- Body of a 7.5 kW fan-cooled motor: it holds the stator, joins both end shields and sheds about 1.2 kW of heat (estimate) to air blown along it from the rear.
- Datum: front face, motor axis. The rear shield's face lies 365 mm behind.
- Stator: 260.3 mm across, 180 mm long, starting at 125 mm. It must not turn under 74 Nm, hot or cold.
- Shields: spigots 263.98 x 6 mm; four M12 screws each, at 146 mm radius, top, bottom and sides. Nuts behind the frame's lugs take them; only the top front one screws into the frame, as the pedestal covers the back of that lug.
- Terminal box: seat 166 mm above the axis, its middle at 79 mm; four M5 screws on a 108 mm square. Six winding leads and two thermistor wires rise into it.
- Level with that seat, inside the pedestal (left and right as seen from the front): terminal board on two M5 screws, 84 mm apart across the motor; M5 earth screw, 44 mm right of the seat's middle and 24 mm behind it; thermistors' terminal strip on a 2.9 mm tapping screw, 45 mm left and 21 mm behind.
- Rating plate: 136 x 66 mm, on the right side, 152 mm from the axis, its middle at 178 mm; two 3 mm grooved pins, 116 mm apart along the motor.
- Fan cowl: 327 mm inside, rim at 322 mm, four M5 screws on the diagonals at 332 mm.
- The base plate lies 170 mm below the axis.
- Mass 12 kg at most. Hosed down. 3,000 a year.

Heat and mass decide the material. A 5 mm aluminium barrel weighs pi x 265 x 5 x 365 mm x 2.7 g/cm3 = 4 kg; an 8 mm iron one would weigh 18 kg. At 3,000 a year it is die-cast in A380, with its seats turned afterwards.

The stator's seat is bored to 260 mm, 0.3 mm under the stator, which is held by shrinkage. Heated by 130 K, the bore opens by 260 x 130 x 0.000021 = 0.7 mm and the stator drops in from the rear, down to a shoulder at 125 mm.

The fins run along the air stream. They stand parallel in four banks, 15 mm apart, so each bank draws along one slide of the die; radial fins would lock in it. Rails on the diagonals carry the cowl's screws.

A hollow pedestal with a window takes terminal box and leads.  Both ends have 264 mm registers that centre the shields.

The part in CadQuery (millimetres):

```python
"""Frame."""

import math
import cadquery as cq

THREADS = {5: (0.8, 5.5, 8), 6: (1, 6.6, 10), 8: (1.25, 9, 13), 12: (1.75, 13.5, 18), 16: (2, 17.5, 24)}
MOTOR_PLATE = (136, 66, 116)
DIE_STOCK, DIE_DRAFT = 0.6, 1.5
FRAME_Y, FRAME_L, BARREL_R, RING_R, RING_L = 425, 365, 135, 138, 12
REGISTER_D, REGISTER_L = 264, 6
LUG_R = 146
LUG_W = 30
LUG_TIP = 158
LUG_FLOOR = 6.5
FRAME_LUG_L = 18
FIN_FOOT, FIN_TIP, FIN_T, FIN_PITCH, FIN_START, FIN_SLOPE, FIN_R = 104, 152, 4.8, 15, 10, 14, 8
FIN_BREAKS = [(FIN_START, 64), (130, 202), (272, 345)]  # the outermost fins
RAIL_R, RAIL_PADS, PAD_R = 147, [(-3, 72), (106, 120), (134, 190), (280, 312)], 159
RAIL_W = 10
PEDESTAL, PEDESTAL_Z, PEDESTAL_H, PEDESTAL_WALL, PEDESTAL_SCREWS = 137, 79, 166, 3.5, 108
BOARD_SCREWS, EARTH_AT, STRIP_AT, LEAD_WINDOW = 84, (44, 24), (-45, 21), (56, 64)
STATOR_D = 260
STACK_Y = 550
STACK_L = 180
COWL_Y = 747
COWL_D = 327
COWL_SCREW_Y = 757


def polar(radius, angle):
    return radius * math.cos(math.radians(angle)), radius * math.sin(math.radians(angle))


QUARTERS = [0, 90, 180, 270]
PEDESTAL_OUTLINE = (PEDESTAL + 2, PEDESTAL + 2, 9)
FLIP = cq.Location((0, 0, 0), (1, 0, 0), 180)


def turned(profile):
    """A body of revolution about z through (r, z) points."""
    return cq.Workplane("XZ").polyline(profile).close().revolve(360, (0, 0, 0), (0, 1, 0)).val()


def drafted(outline, height, draft, place=cq.Location(), edge=0):
    """An outline raised with draft, its top edge rounded."""
    body = cq.Workplane("XY").placeSketch(outline).extrude(height, taper=draft)
    if edge:
        body = body.faces(">Z").edges().fillet(edge)
    return body.val().moved(place)


def rounded(length, width, radius):
    return cq.Sketch().rect(length, width).vertices().fillet(radius)


def rod(d, start, end):
    return turned([(0, start), (d / 2, start), (d / 2, end), (0, end)])


def tapped(d, thread, depth):
    """A blind tapped hole down from z = 0, with the drill's point."""
    core = (d - THREADS[d][0]) / 2
    return turned([(0, 0), (d / 2, 0), (d / 2, -thread), (core, -thread), (core, -depth), (0, -depth - 0.36 * core)])


PIN_DEPTH = 8


def turn(angle):
    return cq.Location((0, 0, 0), (0, 0, 1), angle)


def outward(angle, radius, z, across=0):
    """A place on the frame: x runs along the motor, z points outward."""
    return turn(angle) * cq.Location(cq.Plane((radius, across, z), (0, 0, 1), (1, 0, 0)))


def on_pedestal(x, y, height=PEDESTAL_H):
    """A place in the pedestal, from its middle: x across the motor, y along it."""
    return outward(0, height, PEDESTAL_Z + y, x)


def corners(size):
    return [(x * size / 2, y * size / 2) for x in (-1, 1) for y in (-1, 1)]


LUG_HOLES = [polar(LUG_R, angle) for angle in QUARTERS]
BOARD_HOLES = [(-BOARD_SCREWS / 2, 0), (BOARD_SCREWS / 2, 0)]
PEDESTAL_TAP, PEDESTAL_HOLES = (5, 16, 20), [*corners(PEDESTAL_SCREWS), *BOARD_HOLES, EARTH_AT]
PLATE_Z, TOP_LUG_TAP, COWL_TAP, STRIP_HOLE = 178, (12, 38, 42), (5, 13, 17), (2.2, 10)
MOTOR_PINS = [outward(90, FIN_TIP, PLATE_Z + side * MOTOR_PLATE[2] / 2) for side in (-1, 1)]
COWL_PLACES = [outward(angle + 45, COWL_D / 2, COWL_SCREW_Y - FRAME_Y) for angle in QUARTERS]
SEAT_START, COWL_SEAT = STACK_Y - FRAME_Y, COWL_Y - FRAME_Y - 2  # the shoulders of stator and cowl
SEAT_MIDDLE, OUTSIDE_R = SEAT_START + STACK_L / 2, COWL_D / 2 + 12
FRAME_CUTS = [[(0, -1), (OUTSIDE_R, -1), (OUTSIDE_R, 0), (REGISTER_D / 2, 0), (REGISTER_D / 2, REGISTER_L + 1), (0, REGISTER_L + 1)],
              [(0, SEAT_START), (STATOR_D / 2, SEAT_START), (STATOR_D / 2, FRAME_L - REGISTER_L - 1), (REGISTER_D / 2, FRAME_L - REGISTER_L - 1),
               (REGISTER_D / 2, FRAME_L), (OUTSIDE_R, FRAME_L), (OUTSIDE_R, FRAME_L + 1), (0, FRAME_L + 1)],
              [(COWL_D / 2 - 0.1, COWL_SEAT), (OUTSIDE_R, COWL_SEAT), (OUTSIDE_R, FRAME_L), (COWL_D / 2 - 0.1, FRAME_L)]]


def frame_cores():
    """The two tapered cores of the barrel meet in the middle of the stator's seat"""
    r = STATOR_D / 2
    return (turned([(0, -DIE_STOCK), (r + 1.4, -DIE_STOCK), (r - 0.7, SEAT_START), (r - 1.5, SEAT_MIDDLE), (0, SEAT_MIDDLE)]),
            turned([(0, SEAT_MIDDLE), (r - 1.5, SEAT_MIDDLE), (r - 0.5, SEAT_START + STACK_L + 2), (r + 0.4, SEAT_START + STACK_L + 6),
                    (r + 1.4, FRAME_L + DIE_STOCK), (0, FRAME_L + DIE_STOCK)]))


def lug_hollow(length):
    return drafted(rounded(18.5, LUG_W - 8, 3), length - LUG_FLOOR, 2, cq.Location((LUG_R - 1.3, 0, 0)) * FLIP)


def lug_pins(length, through):
    """The cores of the lugs, down from their joint face at z = 0: a hollow, and the screw's hole in its floor"""
    hole = turned([(0, 1 - length + LUG_FLOOR), (7.1, 1 - length + LUG_FLOOR), (THREADS[12][1] / 2, -length - through), (0, -length - through)])
    pin = lug_hollow(length).fuse(hole.moved(cq.Location((LUG_R, 0, 0)))).clean()
    return [pin.moved(turn(angle)) for angle in QUARTERS]


def frame_pins():
    """The cores at the front and at the rear; the top front lug has a blind hole, and is relieved inside the register."""
    ends, length = (cq.Location((0, 0, -DIE_STOCK)) * FLIP, cq.Location((0, 0, FRAME_L + DIE_STOCK))), FRAME_LUG_L + DIE_STOCK
    front, rear = [[pin.moved(place) for pin in lug_pins(length, 2)] for place in ends]
    blind = turned([(0, -DIE_STOCK), (4.9, -DIE_STOCK), (4.1, TOP_LUG_TAP[2]), (0, TOP_LUG_TAP[2])]).moved(cq.Location((*LUG_HOLES[0], 0)))
    relief = drafted(rounded(12, 16, 2.5), TOP_LUG_TAP[2] + 6, 1, cq.Location((REGISTER_D / 2 - 6.2, 0, -DIE_STOCK)))
    return [blind, relief, lug_hollow(length).moved(ends[0]), *front[1:], *rear]


def lead_window():
    return drafted(rounded(LEAD_WINDOW[1], LEAD_WINDOW[0], 8), 20, 3, on_pedestal(0, 0, BARREL_R + 1) * FLIP)


def fin(length):
    """Its front end slopes back, and both corners are round."""
    height = FIN_TIP - FIN_FOOT
    front = -length / 2 + height * math.tan(math.radians(FIN_SLOPE))
    back = length / 2 - height * math.tan(math.radians(2))
    blade = (
        cq.Workplane("XZ", origin=(0, FIN_T, 0))
        .polyline([(-length / 2, 0), (length / 2, 0), (back, height), (front, height)])
        .close()
        .extrude(2 * FIN_T)
        .edges("|Y")
        .edges(">Z")
        .fillet(FIN_R)
    )
    return blade.val().intersect(drafted(rounded(length + 2 * FIN_T, FIN_T, 2), height + 1, 1)).clean()


def frame_casting():
    """x points at the terminal box; each bank of fins draws along its own slide."""
    s, end = DIE_STOCK, FRAME_L - RING_L - 8
    inside = PEDESTAL - 2 * PEDESTAL_WALL
    pedestal = drafted(rounded(*PEDESTAL_OUTLINE), PEDESTAL_H - FIN_FOOT, 1, on_pedestal(0, 0, FIN_FOOT)).cut(
        drafted(rounded(inside, inside, 5), PEDESTAL_H - FIN_FOOT, DIE_DRAFT, on_pedestal(0, 0) * FLIP))
    post = turned([(0, 0), (4.5, 0), (5.7, FIN_FOOT - PEDESTAL_H), (0, FIN_FOOT - PEDESTAL_H)])
    features = [pedestal, *[post.moved(on_pedestal(*at)) for at in [*PEDESTAL_HOLES, STRIP_AT]]]
    features.append(drafted(rounded(2 * TOP_LUG_TAP[2] + 9, 19, 3), LUG_TIP - BARREL_R + 3, 1, outward(0, BARREL_R - 6, 0), 2))  # the top lug runs on inside
    for angle in QUARTERS:
        first = FIN_START if angle else PEDESTAL_Z + PEDESTAL / 2 + 12
        for k in range(-5, 6):
            runs = FIN_BREAKS if abs(k) == 5 else [(FIN_START, end)] if abs(k) > 1 else [(32, FRAME_L - 48)]
            for start, stop in [(max(a, first), b) for a, b in runs if b > first]:
                features.append(fin(stop - start).moved(outward(angle, FIN_FOOT, (start + stop) / 2, k * FIN_PITCH)))
        for z in (0, FRAME_L):
            features.append(drafted(rounded(2 * (FRAME_LUG_L + s) + 1, LUG_W + 1, 3), LUG_TIP - BARREL_R + 6, 1, outward(angle, BARREL_R - 6, z), 2))
        pads = [(-3, FRAME_L + 3, RAIL_R), *[(a, b, PAD_R) for a, b in RAIL_PADS], (COWL_Y - FRAME_Y, FRAME_L + 3, COWL_D / 2 + s)]
        for start, stop, top in pads:
            width = RAIL_W - 2 * (top == RAIL_R)
            features.append(drafted(rounded(stop - start, width, 1.6), top - BARREL_R + 2, DIE_DRAFT, outward(angle + 45, BARREL_R - 2, (start + stop) / 2)))
    features += [rod(RAIL_W, -COWL_TAP[2] - 3, s).moved(place) for place in COWL_PLACES]
    features += [turned([(0, 0), (4, 0), (5, BARREL_R - FIN_TIP - 2), (0, BARREL_R - FIN_TIP - 2)]).moved(place) for place in MOTOR_PINS]
    barrel = turned([(0, -s), (RING_R, -s), (RING_R, RING_L - 4), (BARREL_R, RING_L), (BARREL_R, FRAME_L - RING_L), (RING_R, FRAME_L - RING_L + 4), (RING_R, FRAME_L + s), (0, FRAME_L + s)])
    body = barrel.fuse(*features).clean()
    body = body.intersect(rod(2 * COWL_D, -s, FRAME_L + s)).clean()
    return body.cut(*frame_cores(), *frame_pins(), lead_window()).clean()


holes = [tapped(*PEDESTAL_TAP).moved(on_pedestal(*at)) for at in PEDESTAL_HOLES]
holes += [rod(STRIP_HOLE[0], -STRIP_HOLE[1], 0).moved(on_pedestal(*STRIP_AT)), tapped(*TOP_LUG_TAP).moved(cq.Location((*LUG_HOLES[0], 0)) * FLIP)]
holes += [rod(3, -PIN_DEPTH, 0).moved(place) for place in MOTOR_PINS]
holes += [tapped(*COWL_TAP).moved(place) for place in COWL_PLACES]
frame = frame_casting().cut(*[turned(cut) for cut in FRAME_CUTS]).clean()
frame = frame.cut(*holes).clean()

result = cq.Workplane(obj=frame)
```
